The tilting head of a robot's wrist hangs on this hub, and a second drive shaft runs through the middle of it. The datum is the head's side face, positive toward the fixed housing.

- Head: 68 mm bore in that face; screws and pins may go in round it.
- Fixed lip seal 90 × 100 × 5, at 2 to 7 mm.
- Crossed roller bearing 35 × 95 × 15, at 7 to 22 mm. Its inner ring has eight 4.5 mm holes on a 45 mm circle and two places for 5 mm dowels.
- Hypoid ring, 35 mm bore, at 22 to 31 mm, held by the same screws.
- Inner shaft: bearing pairs 28 mm outside, at −2 to 12 and 31 to 45 mm; seal 18 × 24 × 4 at 26 to 30 mm.
- Peak tilting torque: 96 N m.
- One per robot, 1,500 a year.

Everything here turns about one axis, so one turned piece is truer than an assembly. I use 42CrMo4 bar, because the walls get thin and the threads work hard. Journal and outer seal track are ground, and the rest is blackened.

A 67.96 mm spigot, 2 mm long, centres the hub in the head. The flange is 90 mm across for the seal and 6 mm thick. Six M4 screws on a 39 mm radius hold it, with their heads sunk in the flange. At 4 kN each and a friction of 0.12 they carry 112 N m, above the 96 N m peak. Two 4 mm dowels fix the angle.

A raised face, 56 mm across, meets the bearing's inner ring alone. Eight M4 threads go through the full 9 mm there. The 35 mm journal carries bearing and hypoid ring up to 31 mm, then drops to 34.4 mm so both slide on easily. That leaves 3.2 mm of wall round the far bearing pair. Between the pairs the bore is 22 mm, opened to 24 mm for the inner seal, and gives them their shoulders.

CAD program (FreeCAD, mm):

```python
"""J5 hub."""

import math
import FreeCAD as App
import Part
from FreeCAD import Vector


def polar(radius, angle, about=(0, 0)):
    return about[0] + radius * math.cos(math.radians(angle)), about[1] + radius * math.sin(math.radians(angle))


def circle_of(count, diameter, about=(0, 0), start=0):
    return [polar(diameter / 2, start + 360 * k / count, about) for k in range(count)]


PLAY = 0.04  # off the diameter of each pilot
LEAD = 0.5
CLEARANCE = {3: 3.4, 4: 4.5, 5: 5.5, 6: 6.6, 8: 9, 10: 11}
HEADS = {"Screw": {3: (5.5, 3), 4: (7, 4), 5: (8.5, 5), 6: (10, 6), 8: (13, 8), 10: (16, 10)},  # ISO 4762
         "Button screw": {3: (5.7, 1.65), 4: (7.6, 2.2), 5: (9.5, 2.75), 6: (10.5, 3.3), 8: (14, 4.4)}}  # ISO 7380
J5_BEARING = (35, 95, 15)
B71902 = (15, 28, 7)
HUB_SEAL = (18, 24, 4)
J5_SEAL = (90, 100, 5)
WRIST_INNER = -57
EAR_FACE = -50
EAR_BORE = 68
HUB_END = -95


class Bolts:
    """Screws of one size. Each place lies where the thread begins, z toward the head; grip is what the screw clamps."""

    def __init__(self, level, spots, m, length, grip, head="Screw"):
        self.places = [Vector(x, y, EAR_FACE - level) for x, y in spots]
        self.m, self.length, self.grip, self.head = m, length, grip, head


J5_RING_BOLTS = Bolts(WRIST_INNER, circle_of(8, 45), 4, 25, 19)
J5_RING_DOWELS = Bolts(WRIST_INNER, circle_of(2, 45, start=22.5), 5, 28, 22, "Dowel")
HUB_BOLTS = Bolts(EAR_FACE, [polar(39, a) for a in (48, 100, 153, -153, -100, -48)], 4, 10, 3, "Button screw")
HUB_DOWELS = Bolts(EAR_FACE, [polar(39, a) for a in (74, -126)], 4, 12, 5, "Dowel")


def broken(profile, lead=LEAD):
    """A lathe profile of (diameter, z), anticlockwise, with its square outer corners chamfered."""
    points, out = [Vector(d / 2, 0, z) for d, z in profile], []
    for k, here in enumerate(points):
        a, b = here - points[k - 1], points[(k + 1) % len(points)] - here
        sharp = a.cross(b).y < 0 and abs(a.dot(b)) < 1e-6 and min(a.Length, b.Length) > 2 * lead
        out += [here - a * (lead / a.Length), here + b * (lead / b.Length)] if sharp else [here]
    return out


def turn(profile):
    """Revolves a profile of (diameter, z) about the z axis."""
    points = broken(profile)
    outline = Part.makePolygon(points + points[:1])
    return Part.Face(outline).revolve(Vector(0, 0, 0), Vector(0, 0, 1), 360)


def cylinders(b, diameter, bottom, height):
    """A cylinder at each place, its bottom measured from where the thread begins."""
    return [Part.makeCylinder(diameter / 2, height, p + Vector(0, 0, bottom)) for p in b.places]


def tap(b, through):
    """Threads at their major diameter."""
    return cylinders(b, b.m, -through, through)


def ream(b):
    return cylinders(b, b.m, b.grip - b.length - 1, b.length + 2)


def counterbore(b):
    return math.ceil(2 * HEADS[b.head][b.m][0]) / 2 + 0.5


def clear(b, sink):
    """Clearance holes, counterbored from the head's seat upward by sink."""
    return cylinders(b, CLEARANCE[b.m], -0.5, b.grip + 1) + cylinders(b, counterbore(b), b.grip, sink)


HUB_LONG, HUB_SPIGOT, HUB_STEP = EAR_FACE - HUB_END, 2, EAR_FACE - WRIST_INNER
TANDEM, HUB_BORE = 2 * B71902[2], 22
HUB_SEAL_Z = HUB_LONG - TANDEM - 1 - HUB_SEAL[2]
J5_HUB = [(HUB_BORE, TANDEM - HUB_SPIGOT), (B71902[1], TANDEM - HUB_SPIGOT), (B71902[1], -HUB_SPIGOT), (EAR_BORE - PLAY, -HUB_SPIGOT), (EAR_BORE - PLAY, 0), (J5_SEAL[0], 0), (J5_SEAL[0], HUB_STEP - 1),
          (56, HUB_STEP - 1), (56, HUB_STEP), (J5_BEARING[0], HUB_STEP), (J5_BEARING[0], HUB_LONG - TANDEM), (J5_BEARING[0] - 0.6, HUB_LONG - TANDEM + 1), (J5_BEARING[0] - 0.6, HUB_LONG), (B71902[1], HUB_LONG),
          (B71902[1], HUB_LONG - TANDEM), (HUB_SEAL[1], HUB_LONG - TANDEM), (HUB_SEAL[1], HUB_SEAL_Z), (HUB_BORE, HUB_SEAL_Z)]  # it ends flush with the far bearing pair

piece = turn(J5_HUB)
piece = piece.cut(clear(HUB_BOLTS, sink=HUB_STEP))
piece = piece.cut(tap(J5_RING_BOLTS, through=HUB_STEP + HUB_SPIGOT))
piece = piece.cut(ream(HUB_DOWELS) + ream(J5_RING_DOWELS))

result = piece
Part.show(result)
```
